This block ends a lance and carries spray heads up to 100 kg; 30 a year. Positions (x, y) are from the lance's axis.

Above: lance 100 x 160 mm, M12 threads (±37, ±67), 8 mm pins (-40, ±45), and an open 34 mm air duct (20, 38) to be shut against 8 bar. Agent tubes enter through M10 x 1 fittings at x -22, 0, 22, y -40 and -8. Air pipes enter through M22 x 1.5 fittings at (150, -50), (80, 52), (125, 52); a fourth comes from the right at y 10, 35 mm down, and leaves at (150, 10). All leave straight below.

Below: head with M12 threads (±180, ±50), 10 mm pins (±110, -45), O-rings seated in its top round all ten passages, and a key 320 x 15 x 30 mm at y -85 to -70.

A crash buffer on an M12 stud at (-125.5, 10) pushes down with 22 kN on average.

Ten media passages, two screw patterns and a buffer seat meet here, so it is one aluminium block, 390 x 170 x 80 mm, milled and drilled from above and below, and drilled from three of its sides.

The 80 mm height gives the side air port room to turn downward inside the block. Four lance screws sit in 55 mm deep counterbores from below, leaving 25 mm under their heads. The head's screws are reached from above, so a fitter needn't get under it.

The buffer pushes 125.5 mm off centre. Prying over the lance's far edge, 22 kN loads each near M12 screw with about 22 kN, so these are high-tensile.

An O-ring seat closes the air duct. The key's recess has 1 mm of play and a 3 mm lead-in, and the pin holes are chamfered, so a head on a trolley finds its place. Four spare M16 x 1.5 threads are in the sides.

The model, in CadQuery:

```python
"""Tool adapter."""

import math
import cadquery as cq


def grid(xs, ys):
    return [(x, y) for x in xs for y in ys]


def both(half, middle=0):
    return (middle - half, middle + half)


PITCH = {4: 0.7, 5: 0.8, 6: 1, 8: 1.25, 10: 1.5, 12: 1.75, 16: 2, 20: 2.5}
CLEAR = {4: 4.5, 5: 5.5, 6: 6.6, 8: 9, 10: 11, 12: 13.5}
SINK = {5: 10, 6: 11, 8: 15, 10: 18, 12: 20}
DOWEL_SLIP = 0.03
DOWEL, SMALL_DOWEL = (10, 40), (8, 50)  # the second pin of each pair is a diamond pin, so that the holes' pitch may stray
BLOCK_H = 55
SEAT_DEPTH = 2
PLATE_T = 45
LEAD_IN = 1
BUFFER_THREAD = 12
BUFFER_STUD = 18
CARRIER_X = 415
LANCE_W = 100
LANCE_X = CARRIER_X + PLATE_T + BLOCK_H - SEAT_DEPTH + LANCE_W / 2
LANCE_DOWELS = grid([-40], both(45))
LANCE_PORTS = grid(both(37), both(67))
AIR_DUCT = (20, 38)
AIR_PORT_D = 20
AGENT_YS = (-40, -8)
ADAPTER_SIZE = (390, 170, 80)
ADAPTER_SINK = 55
KEY_SIZE = (320, 15, 30)
KEY_PLAY = 1
KEY_LEAD_IN = 3
TOOL_LEAD_IN = 1.5
Z_BUFFER_FOOT = (CARRIER_X + PLATE_T / 2 - LANCE_X, 10)
TOOL_SCREWS = grid(both(180), both(50))
TOOL_DOWELS = grid(both(110), [-45])
SPARE_PORTS, SPARE_FRONT = grid(both(28), [-40]), [(180, -42), (-155, -20)]
AGENT_XS, AIR_X, AIR_YS, SPRAY_AIR_XS, SPRAY_AIR_Y = (-22, 0, 22), 150, (-50, 10), (80, 125), 52  # passages
PIPE_FOOT = -35
WAYS = {"+x": (1, 0, 0), "-x": (-1, 0, 0), "+y": (0, 1, 0), "-y": (0, -1, 0), "+z": (0, 0, 1), "-z": (0, 0, -1)}


def seats(way, level, points):
    """Places on the face that lies at level and looks along way; the z of each points out of that face."""
    k = "xyz".index(way[1])
    return [cq.Location(cq.Plane((*p[:k], level, *p[k:]), normal=WAYS[way])) for p in points]


def turned(places, *profile):
    """A round tool at each place, from the (radius, z) points of its profile."""
    tool = cq.Workplane("XZ").polyline([(0, 0), *profile]).close().revolve().val()
    return cq.Workplane("XY").pushPoints(places).eachpoint(lambda place: tool.moved(place))


def point(d):
    return d / 2 / math.tan(math.radians(59))


def bore(places, d, depth):
    return turned(places, (d / 2, 0), (d / 2, -depth), (0, -depth))


def drilled(places, d, depth):
    """A hole that ends in the drill's point."""
    return turned(places, (d / 2, 0), (d / 2, -depth), (0, -depth - point(d)))


def tapped(places, m, depth, pitch=None):
    """A blind thread, drilled three pitches deeper."""
    pitch = pitch or PITCH[m]
    d, deep = core(m, pitch), depth + 3 * pitch
    return turned(places, (m / 2, 0), (m / 2, -depth), (d / 2, -depth), (d / 2, -deep), (0, -deep - point(d)))


def core(m, pitch):
    return round(m - pitch + (0.01 if m < 10 else -0.01), 1)


def counterbored(places, m, through, sink):
    head, shank = SINK[m] / 2, CLEAR[m] / 2
    return turned(places, (head, 0), (head, -sink), (shank, -sink), (shank, -through), (0, -through))


def led_in(places, d, size=LEAD_IN):
    return turned(places, (d / 2 + size, 0), (d / 2, -size), (0, -size))


def dowelled(places, dowel, fit):
    """Reamed holes for one half of each pin."""
    return drilled(places, dowel[0] + fit, dowel[1] / 2 + 1.5)


AGENT_PORTS, BLOW_PORTS, SPRAY_PORTS = grid(AGENT_XS, AGENT_YS), grid([AIR_X], AIR_YS), grid(SPRAY_AIR_XS, [SPRAY_AIR_Y])
UPRIGHT_PORTS = BLOW_PORTS[:1] + SPRAY_PORTS
KEY_Y = (KEY_SIZE[1] - ADAPTER_SIZE[1]) / 2


def key_room(more=0):
    room = (
        cq.Sketch()
        .rect(KEY_SIZE[0] + 20 + 2 * more, 2 * (KEY_SIZE[1] + more))
        .vertices()
        .fillet(9 + more)
    )
    origin = (0, KEY_Y - KEY_SIZE[1] / 2 + KEY_PLAY, -ADAPTER_SIZE[2])
    return cq.Workplane("XY", origin=origin).placeSketch(room)


long, wide, high = ADAPTER_SIZE


def top(points):
    return seats("+z", 0, points)


def under(points):
    return seats("-z", -high, points)


adapter = (
    cq.Workplane("XY")
    .box(long, wide, high, centered=(True, True, False))
    .translate((0, 0, -high))
    .cut(key_room().extrude(KEY_SIZE[2] + 1))
    .cut(key_room(KEY_LEAD_IN).extrude(KEY_LEAD_IN, taper=45))
    .cut(counterbored(under(LANCE_PORTS), 12, high, ADAPTER_SINK))
    .cut(counterbored(top(TOOL_SCREWS), 12, high, 25))
    .cut(dowelled(under(TOOL_DOWELS), DOWEL, DOWEL_SLIP))
    .cut(led_in(under(TOOL_DOWELS), DOWEL[0] + DOWEL_SLIP, TOOL_LEAD_IN))
    .cut(dowelled(top(LANCE_DOWELS), SMALL_DOWEL, DOWEL_SLIP))
    .cut(tapped(top([Z_BUFFER_FOOT]), BUFFER_THREAD, BUFFER_STUD + 3))
    .cut(bore(top([AIR_DUCT]), 44, 2.3))  # O-ring 38 x 3
    .cut(bore(top(AGENT_PORTS), core(10, 1), high))
    .cut(bore(top(AGENT_PORTS), 10, 11))
    .cut(bore(top(UPRIGHT_PORTS), AIR_PORT_D, high))
    .cut(tapped(top(UPRIGHT_PORTS), 22, 15, 1.5))
    .cut(drilled(under(BLOW_PORTS[1:]), AIR_PORT_D, high + PIPE_FOOT + 5))
    .cut(drilled(seats("+x", long / 2, [(AIR_YS[1], PIPE_FOOT)]), core(22, 1.5), long / 2 - AIR_X))
    .cut(bore(seats("+x", long / 2, [(AIR_YS[1], PIPE_FOOT)]), 22, 15))
    .cut(tapped(seats("-x", -long / 2, SPARE_PORTS) + seats("-y", -wide / 2, SPARE_FRONT), 16, 14, 1.5))
)

result = adapter
```
